- Carries the load cell under a patient's footplate, and lets a therapist set the plate's roll by hand, without tools.
- Datum: the axis of a straight, polished steel arm, 25 mm across, that runs heel to toe under the plate.
- Load cell: 40 mm wide, its middle 42 mm to one side of the axis and its underside 12 mm above it. The fixed end has four M8 threads, 22 mm apart across and 25 mm along.
- Hand lever: a handle of 92 mm with an M8 stud 25 mm long, reached from the side away from the cell.
- Load: up to 1,325 N downward, normally over the arm's axis.
- The same piece should serve left and right feet.
- Toward the cell's side, a fixed spine stands 90 mm from the axis.
- 300 a year; sweat and disinfectant.

Roll has to be free when loosened and firm when tight, so the piece is a split clamp round the arm. It is milled from 6061-T6 and bored to 25.04 mm, a close fit that needs little travel to grip. The outer walls round the bore are at least 7 mm thick.

A 2 mm slit runs from the bore to the top. The lever's stud crosses it 20 mm above the axis: through a 9 mm hole in the 12 mm jaw, then about 11 mm into thread in the body. That is 1.4 diameters, reasonable in aluminium for a screw turned by hand.

Beside the arm, a shelf 12 mm above the axis carries the cell. Four 9 mm holes pass straight down through its 32 mm, so the cell's screws come from below. The inner corner's 9 mm radius ends where the cell begins.

The block is 50 mm long and symmetrical along the arm, so turned end for end it fits the other foot. Anodising resists the disinfectant. Its grip under an off-centre tread is to be tested.

CAD program (build123d, mm):

```python
"""Foot clamp. A lever draws its jaw onto the foot arm, and so sets the plate's roll. The cell stands on a shelf beside the arm."""

from build123d import *

X, Y, Z = Vector(1, 0, 0), Vector(0, 1, 0), Vector(0, 0, 1)
DOWN = (Align.CENTER, Align.CENTER, Align.MAX)
CLEAR = {3: 3.4, 4: 4.5, 5: 5.5, 6: 6.6, 8: 9, 10: 11, 12: 13.5}  # ISO 273 clearance holes
LEAD_IN = 0.5
FOOT_ROD_D = 25
CLAMP_LONG = 50
CLAMP_X = (-63, 20)
CLAMP_U = (-20, 30)
CLAMP_SLIT = (6, 8)
CLAMP_BOLT = 20
CLAMP_PLAY, CLAMP_THREAD, CLAMP_SHELF = 0.04, 30, (-13, 12)
CELL_PITCH = (22, 25)
CELL_X = 42


def at(x, y, z, way=Z, x_dir=None):
    """A place whose z points along way."""
    return Plane((x, y, z), x_dir=x_dir or (Y if abs(way.X) > 0.9 else X), z_dir=way).location


def drilled(d, depth, *places):
    """Holes that go down from each place."""
    with Locations(*places):
        Cylinder(d / 2, depth, align=DOWN, mode=Mode.SUBTRACT)


def outline(corners):
    """A polygon; a third number rounds that corner."""
    points = [c[:2] for c in corners]
    turning = sum(a[0] * b[1] - a[1] * b[0] for a, b in zip(points, points[1:] + points[:1]))
    with BuildSketch() as sketch:
        Polygon(*(points if turning > 0 else points[::-1]), align=None)
        for x, y, radius in (c for c in corners if len(c) == 3):
            fillet(sketch.vertices().sort_by_distance((x, y, 0))[0], radius)
    return sketch.sketch


def clamp_outline():
    (inner, outer), (low, top) = CLAMP_X, CLAMP_U
    return outline([(inner, low, 2), (outer, low, 18), (outer, top, 2), (CLAMP_SHELF[0], top, 2), (*CLAMP_SHELF, 9), (inner, CLAMP_SHELF[1], 1)])


with BuildPart() as clamp:
    extrude(clamp_outline(), CLAMP_LONG / 2, both=True)
    Hole((FOOT_ROD_D + CLAMP_PLAY) / 2)
    chamfer(clamp.edges(Select.LAST).filter_by(GeomType.CIRCLE), LEAD_IN)
    with Locations((CLAMP_SLIT[0], 0)):
        Box(CLAMP_SLIT[1] - CLAMP_SLIT[0], CLAMP_U[1], CLAMP_LONG, align=(Align.MIN, Align.MIN, Align.CENTER), mode=Mode.SUBTRACT)
    bolt = at(CLAMP_X[1], CLAMP_BOLT, 0, X)
    drilled(8, CLAMP_THREAD, bolt)
    drilled(CLEAR[8], CLAMP_X[1] - CLAMP_SLIT[1], bolt)
    with Locations(at(-CELL_X, 0, 0, Y)), GridLocations(*CELL_PITCH, 2, 2):
        Hole(CLEAR[8] / 2)

result = clamp.part
```
